Crews haul a stuck underwater crawler back by its tether, whose wire-rope bridle ends in a fork with an 8.6 mm slot and an M8 bolt. This lug holds that bolt on the flat steel top of the frame, over a corner post; the fork reaches 9 mm below the bolt's centre, and its slot runs 20 mm ahead of the bolt and is open to the rear. It sees 3.5 kN forwards along the frame (forwards here is toward the tether, against the crawler's travel), or 1.4 kN upwards when the bare machine is lifted. Fresh water, rough handling, 60 a year.

The fork's slot allows 8 mm plate with 0.6 mm of play. I cut it from S235 by laser and weld it on edge to the frame before coating.

The 9 mm hole is 14 mm above the frame, which keeps the fork 5 mm clear of it and 2 mm clear of the weld. That low lever means the forward pull makes only 49 N m at the weld. It tries to lift the rear end, so the foot runs 50 mm back and only 18 mm forwards, which still fits inside the fork's slot.

The weld sets that height: the fork's cheeks run 0.3 mm beside the plate, right over the 3 mm bead along the foot. With the hole 3 mm lower, the bead would stand 1 mm higher than their underside, and the fork would land on it.

The bolt bears with 3,500 / (8 x 8) = 55 MPa. About 9.6 mm of plate stands in front of the hole against the forward pull, and 6.5 mm above it against the lift. The top corners are rounded so the fork can swing and the rope finds no sharp edge.

CAD program (CadQuery, mm):

```python
"""Tow lug. About its hole."""

import cadquery as cq

HEIGHT = 520
TOW_AT, TOW_T, TOW_R, TOW_FOOT = (325, 534), 8, 11, (-50, 18)  # the tow lug, above the post; its hole is high enough for the fork to clear the weld
CLEAR = {3: 3.4, 4: 4.5, 5: 5.5, 8: 9, 10: 11, 12: 13}

foot, (back, front) = HEIGHT - TOW_AT[1], TOW_FOOT

result = (
    cq.Workplane("XY")
    .polyline([(back, foot), (front, foot), (TOW_R, TOW_R), (-TOW_R, TOW_R), (back, foot + 4)])
    .close()
    .extrude(TOW_T)
    .edges(cq.selectors.NearestToPointSelector((TOW_R, TOW_R, TOW_T / 2)))
    .fillet(9)
    .edges(cq.selectors.NearestToPointSelector((-TOW_R, TOW_R, TOW_T / 2)))
    .fillet(12)
    .faces(">Z")
    .workplane(origin=(0, 0, 0))
    .hole(CLEAR[8])
)
```
